This is the top plate of a small classroom robot. Pupils bolt their own add-ons to it, and the drives hang below it. Datum: above the middle of the axle, x along the axle, front toward −y, mm.

- M3 screws: posts to the deck below (±40, −55), (±40, −125); drive brackets (±50, −25), (±60, 5); fenders (±70, −55), (±70, −45); shelf posts (0, −45), (±30, 25); battery tray (±30, −15).
- Add-ons use M3 on a 10 mm square grid.
- A 16 mm grommet for the battery lead at (0, 29).
- A three-wire lead with its plug passes near (50, −40).
- Tyres turn at the plate's height, inner faces at x = ±76.5.
- Load: a 100 N hand at (0, −90); 0.3 kg of add-ons.
- Handled by children indoors.
- 1,000 a year.

Every screw lies on the add-on grid, so one pattern of 3.4 mm holes serves both. I join most holes in pairs as dog-bone slots, staggered from column to column.

The plate is 150 mm wide, which leaves 1.5 mm to each tyre. It runs from y = 40 to −140, with a 50 mm wide nose 20 mm further. The lead passes one of two 10 x 20 mm windows, one each side. There are also two 20 x 40 mm windows at (±25, −90).

Between those two, a 30 mm strip carries the hand. Taken as held at the post rows, 70 mm apart, it sees 625 N·mm at a row of three holes: 190 MPa in 1 mm sheet. S355 yields at 355 MPa; soft aluminium of that thickness would bend for good. The ends do give, so I would test it.

Laser cutting needs no die for 1,000 plates. Brushing rounds the edges for children's hands, and powder coat keeps off rust.

The model, in CadQuery:

```python
"""Upper deck."""

import cadquery as cq

SHEET = 1
GRID = 10
M3_HOLE = 3.4
WAIST = 1.2  # of a dog-bone slot
CORNER_R = 5
UPPER_W = 150
UPPER_REAR = 40
SHOULDER = -140  # front edge, beside the nose
UPPER_NOSE = -160
UPPER_SCOOP = (45, 20)  # where it leaves the shoulder, radius
WINDOW = (25, -90, 20, 40)  # x, y, width, length
LEAD_WINDOW = (50, -40, 10, 20)
WINDOW_R = 3
TRIPLE_SLOT = (10, -135)  # middle hole of the nose's three-hole slots
GROMMET_Y = 29
GROMMET_HOLE = 16
SIDES = (-1, 1)


def dog_bone(holes=2):
    """Holes at the grid's pitch along y, joined by hollow waists."""
    r = M3_HOLE / 2
    flank_r = ((GRID / 2) ** 2 + (WAIST / 2) ** 2 - r ** 2) / (2 * r - WAIST)
    share = r / (r + flank_r)  # where a flank touches its hole
    touch_x, touch_y = (flank_r + WAIST / 2) * share, GRID / 2 * (1 - share)
    waists = [(k - (holes - 2) / 2) * GRID for k in range(holes - 1)]
    tip = (holes - 1) * GRID / 2 + r
    slot = cq.Workplane("XY").moveTo(touch_x, waists[-1] + touch_y)
    for side in SIDES:  # down the left flank, then up the right one
        for k, y in enumerate(waists[::side]):
            on_hole = (side * r, y - side * GRID / 2) if k else (0, -side * tip)
            slot = (
                slot.threePointArc(on_hole, (side * touch_x, y - side * touch_y))
                .threePointArc((side * WAIST / 2, y), (side * touch_x, y + side * touch_y))
            )
    return slot.close().extrude(SHEET)


def deck_outline(width, rear, nose, scoop, corner_r):
    """A plate with a nose that two hollow arcs lead out to."""
    scoop_x, scoop_r = scoop
    mid = scoop_r * 0.5 ** 0.5
    return (
        cq.Workplane("XY")
        .moveTo(width / 2, rear)
        .lineTo(-width / 2, rear)
        .lineTo(-width / 2, SHOULDER)
        .lineTo(-scoop_x, SHOULDER)
        .threePointArc((-scoop_x + mid, SHOULDER - scoop_r + mid), (-scoop_x + scoop_r, nose))
        .lineTo(scoop_x - scoop_r, nose)
        .threePointArc((scoop_x - mid, SHOULDER - scoop_r + mid), (scoop_x, SHOULDER))
        .lineTo(width / 2, SHOULDER)
        .close()
        .extrude(SHEET)
        .edges("|Z")
        .edges("<X or >X or <Y")
        .fillet(corner_r)
    )


def perforate(points, phase):
    """Pairs grid points into dog-bones, staggered from column to column; a point left over is a plain hole."""
    slots = [(x, y - GRID / 2) for x, y in sorted(points) if (x + y + phase) // GRID % 2 and (x, y - GRID) in points]
    taken = {(x, y + end * GRID / 2) for x, y in slots for end in SIDES}
    return slots, sorted(points - taken)


def deck_points(width, rear, nose):
    """The grid over a deck, with five columns on its nose."""
    columns = range(-(width - GRID) // 2, width // 2, GRID)
    return {(x, y) for x in columns for y in range(rear - GRID // 2, nose, -GRID) if y > SHOULDER or abs(x) <= 2 * GRID}


points = deck_points(UPPER_W, UPPER_REAR, UPPER_NOSE)
for cx, cy, w, l in (WINDOW, LEAD_WINDOW, (0, GROMMET_Y, 3 * GRID, 2 * GRID), (*TRIPLE_SLOT, GRID, 3 * GRID)):
    points = {(x, y) for x, y in points if abs(abs(x) - cx) > w / 2 or abs(y - cy) > l / 2}
slots, holes = perforate(points, 0)
slot, triple = dog_bone().val(), dog_bone(3).val()

deck = deck_outline(UPPER_W, UPPER_REAR, UPPER_NOSE, UPPER_SCOOP, CORNER_R)
deck = deck.cut(cq.Workplane("XY").pushPoints(slots).eachpoint(lambda loc: slot.moved(loc)))
deck = deck.cut(
    cq.Workplane("XY")
    .pushPoints([(s * TRIPLE_SLOT[0], TRIPLE_SLOT[1]) for s in SIDES])
    .eachpoint(lambda loc: triple.moved(loc))
)
deck = deck.cut(cq.Workplane("XY").pushPoints(holes).circle(M3_HOLE / 2).extrude(SHEET))
for x, y, w, l in (WINDOW, LEAD_WINDOW):
    deck = deck.cut(
        cq.Workplane("XY")
        .pushPoints([(-x, y), (x, y)])
        .rect(w, l)
        .extrude(SHEET)
        .edges("|Z")
        .fillet(WINDOW_R)
    )
deck = deck.cut(cq.Workplane("XY").center(0, GROMMET_Y).circle(GROMMET_HOLE / 2).extrude(SHEET))

result = deck
```
